Behind a mobile robot's rear cover sit the battery switch and a brake-release button. Staff reach them a few times a week, without tools. This part closes the opening.

- Opening: 128 x 48 mm with 4 mm corners, in a moulded wall 3 mm thick. Around it, on the outside, is a rebate of 136 x 56 mm, 1.5 mm deep.
- The lid lies flush with the cover and matches its colour and texture.
- A steel panel stands 30 mm behind the outer face.
- In the middle of the panel is the switch, with a 30 mm ring nut and a knob that ends 8 mm behind the outer face. The button, 21 mm across, lies 42 mm to one side.
- It must stay on over floor joints and come off by hand.
- 300 a year.

Matching the cover settles the material: PC-ABS, injection moulded in a two-part mould, even at 300 a year.

The lid is stepped. Its 1.5 mm rim, 135.2 x 55.2 mm, lies in the rebate with 0.4 mm to spare all round. The full 3 mm part centres it in the opening with 0.25 mm a side. The knob then has 5 mm of air.

The steel panel behind makes magnets the simplest catch, with no hinge or clip to break. Two hollow bosses reach back 27 mm from the face and leave room for glued magnets 3 mm thick. They stand at diagonal corners, 52 mm out and 15 mm up or down, where they clear nut and button. The bosses taper from 10.6 to 10 mm so that they leave the mould, and are hollow so that the face sinks less over them.

The lid is pulled off by a finger hole 22 mm across. A fingernail notch in the lower rim wouldn't do: if it ends even 0.5 mm short of the opening, it ends on the solid floor of the rebate, and a nail finds no edge to hook behind. The hole lies 32 mm from the middle, level with the knob and on the side away from the button, where it clears the nut by 6 mm and the boss by nearly 9 mm. It has only bare panel behind it, which leaves the fingertip 27 mm of depth behind the lid.

CAD program (CadQuery, mm):

```python
"""Service lid. It lies flush over battery switch and brake release, and its magnets hold to the service panel."""

import cadquery as cq

BASE_L = 800
END_X = BASE_L / 2
WALL = 3
LID, LID_RIM, LID_MAGNETS, MAGNET = (128, 48), 4, [(-52, 15), (52, -15)], (10, 3)
SERVICE_X = 370
FINGER_D, FINGER_X = 22, 32  # the button lies on the other side, toward -x


def lid_plate(grow, thickness):
    """A rounded plate from z = 0 down, larger than the lid's opening by grow on every side."""
    return (
        cq.Workplane("XY")
        .rect(LID[0] + 2 * grow, LID[1] + 2 * grow)
        .extrude(-thickness)
        .edges("|Z")
        .fillet(4 + grow)
    )


reach = END_X - SERVICE_X - MAGNET[1]
boss = (
    cq.Workplane("XZ")
    .polyline([(3, -WALL), ((MAGNET[0] + 0.6) / 2, -WALL), (MAGNET[0] / 2, -reach), (3.3, -reach)])
    .close()
    .revolve(360, (0, 0, 0), (0, 1, 0))
)

lid = lid_plate(LID_RIM - 0.4, WALL / 2).union(lid_plate(-0.25, WALL))
for x, y in LID_MAGNETS:
    lid = lid.union(boss.translate((x, y, 0)))

# finger hole; a nail notch in the rim would end on the rebate's floor
finger_hole = cq.Workplane("XY").center(FINGER_X, 0).circle(FINGER_D / 2).extrude(WALL, both=True)
result = lid.cut(finger_hole)
```
